A servo inside an aircraft's wing turns a control surface directly, with no rod or horn. This part joins the two and is also the hinge pin. All positions are measured outward from the end face of the servo's coupling.

- Coupling: bore 4.05 mm, 7.5 mm deep, bonded.
- Control surface: a plastic profile from 4.2 to 413.2 mm, bonded along its whole length.
- Three plastic hinge eyes, reamed to 4.05 mm, at 24.2, 208.7 and 393.2 mm.
- Torque: 0.03 N m in flight, 0.45 N m if the surface jams.
- The surface's outer end should lag by no more than 1° in flight.
- It lies at the tail, where mass is unwelcome.
- Two per aircraft, 400 a year.

The reamed eyes ask for a smooth, straight 4 mm pin, and drawn tube has that surface as bought. Each piece is only sawn to 420.2 mm: 7 mm in the coupling, the 4.2 mm gap and the full length of the surface.

A wall of 0.5 mm is enough. With a polar moment of 17.2 mm⁴, a jam at 0.45 N m gives 450 × 2 / 17.2 = 52 MPa. In flight the torque builds up along the span, and the tube alone twists by about 0.8° at its outer end. The bonded profile reduces that further.

7075 is no stiffer than softer alloys, but it resists dents and bends in handling, which matters at this wall. The tube weighs about 6.5 g. In the coupling, 7 mm of bond sees 2.6 MPa of shear in a jam.

The model, in build123d:

```python
"""Torque tube. Z points outward along the span; z = 0 is the end in the coupling, 7 mm inside the coupling's end face."""

from build123d import *

REAR_SPAN = 575
REAR_CUFF = 134.5
REAR_TIP = 30
REAR_SKIN = REAR_SPAN - REAR_TIP - REAR_CUFF
ELEVON_FLOAT = 1.5  # gap between the control surface and the wing's tip, since cold shrinks the wing's skin more than the surface
ELEVON_L = REAR_SKIN - ELEVON_FLOAT
TUBE_D = 4
TUBE_WALL = 0.5
SERVO_Y = 106
SERVO_W = 26
COUPLING_L = 11
COUPLING_Y = SERVO_Y + SERVO_W / 2 + 0.3
TUBE_IN = 7
TUBE_Y = COUPLING_Y + COUPLING_L - TUBE_IN
TUBE_L = REAR_CUFF + ELEVON_L - TUBE_Y
d = TUBE_D
bore = TUBE_D - 2 * TUBE_WALL
length = TUBE_L

with BuildPart() as part:
    with BuildSketch():
        Circle(d / 2)
        Circle(bore / 2, mode=Mode.SUBTRACT)
    extrude(amount=length)

result = part.part
```
